The inner glass door of an incubator is shut by a knob that turns a flat steel bolt. We need the fixed piece on the cabinet's front frame that holds this bolt and pulls the glass onto its soft seal.

Datum is the knob's axis on the frame's face. The bolt swings down through 90° from upright until it points left. Its tip then reaches 60 mm left, is 14 mm high and 2.5 mm thick, and has its outer face 19.1 mm from the frame. When the bolt arrives, the glass may stand 1 mm too far out.

Two M4 nuts sit behind the frame, 54 mm left of the axis, 15 mm above and 19 mm below it. Screw heads are 8 mm wide.

Room: from 47 mm left, where the seal ends, to 64 mm left, and 35 mm out from the frame.

The seal pushes the bolt outward with 25 N, and door magnets can add 22 N. The piece must bear 180 °C and 70 % ethanol. We build 1,500 a year.

The bolt comes from above and pushes outward, so the catch is a hook that is open at the top. I mould it in PPS with 40 % glass fibre, which bears 180 °C and ethanol. Ramp, screw seats and hook come out of one tool, with a slide to form the space under the hook.

The hook's underside lies 19.1 mm from the frame, where the bolt's outer face must end. Towards the opening it rises to 20.6 mm. This ramp catches glass that stands up to 1.5 mm out and draws it in.

The hook is 4.9 mm thick, less a 1 mm recess in its face. With 47 N at the end of its flat part, 5 mm from the root, the stress is 47 x 5 / (10 x 3.9² / 6) = 9 MPa, low for this plastic.

The base is 13 mm wide, which leaves 0.5 mm to the seal, and 4 mm thick. The lower screw goes in through a well in the post. A second pocket keeps the post's walls near 2 mm, so they don't sink.

The model, in CadQuery:

```python
"""Catch. The origin is on the frame's face, 54 mm left of the knob's axis and level with it; x points right, y up and z out from the frame."""

import cadquery as cq

FRAME_T = 2
GLASS_Y = -12
KNOB_Y = GLASS_Y - FRAME_T - 0.6
BOLT_T = 2.5
BOLT_STEP = 2
TIP_W = 14
CATCH_W = 13
CATCH_ENDS = (-28, 20)
CATCH_SCREWS = (-19, 15)
CATCH_BASE = 4
CATCH_H = 24


def outline(length, width, r):
    return cq.Sketch().rect(length, width).vertices().fillet(r)


def catch_gap():
    """The room under the hook, with the ramp that draws the glass in."""
    grip = BOLT_T + BOLT_STEP - KNOB_Y
    return (
        cq.Workplane("YZ")
        .polyline([(-TIP_W / 2, CATCH_BASE), (8, CATCH_BASE), (8, grip + 2.5), (-2, grip), (-TIP_W / 2, grip)])
        .close()
        .extrude(CATCH_W, both=True)
    )


low, high = CATCH_ENDS
base = (
    cq.Workplane("XY", origin=(0, (low + high) / 2, 0))
    .placeSketch(outline(CATCH_W, high - low, 1.5))
    .extrude(CATCH_BASE, taper=1)
)
hook_profile = (
    cq.Sketch()
    .polygon([(-6.2, low + 1), (6.2, low + 1), (6.2, -14), (3.8, 4), (-3.8, 4), (-6.2, -14), (-6.2, low + 1)])
    .vertices()
    .fillet(1.5)
)
hook = (
    cq.Workplane("XY", origin=(0, 0, CATCH_BASE))
    .placeSketch(hook_profile)
    .extrude(CATCH_H - CATCH_BASE, taper=0.7)
)
slope = (
    cq.Workplane("YZ")
    .polyline([(low, CATCH_BASE + 2), (-14, CATCH_H), (low, CATCH_H)])
    .close()
    .extrude(CATCH_W, both=True)
)
recess = (
    cq.Workplane("XY", origin=(0, 0, CATCH_H))
    .polyline([(-3.6, -13), (3.6, -13), (2, 1.5), (-2, 1.5)])
    .close()
    .extrude(-1)
)
pocket = (
    cq.Workplane("XY", origin=(0, -10.8, CATCH_H))
    .placeSketch(outline(6.4, 3.8, 1))
    .extrude(CATCH_BASE - CATCH_H, taper=1)
)
screw_holes = (
    cq.Workplane("XY")
    .pushPoints([(0, y) for y in CATCH_SCREWS])
    .circle(4.5 / 2)
    .extrude(5, both=True)
)
head_room = (
    cq.Workplane("XZ")
    .polyline([(0, CATCH_BASE), (4.2, CATCH_BASE), (4.5, CATCH_H), (0, CATCH_H)])
    .close()
    .revolve(360, (0, 0, 0), (0, 1, 0))
    .translate((0, CATCH_SCREWS[0], 0))
)

result = (
    base.union(hook)
    .cut(slope)
    .cut(catch_gap())
    .cut(recess)
    .cut(pocket)
    .cut(screw_holes)
    .cut(head_room)
)
```
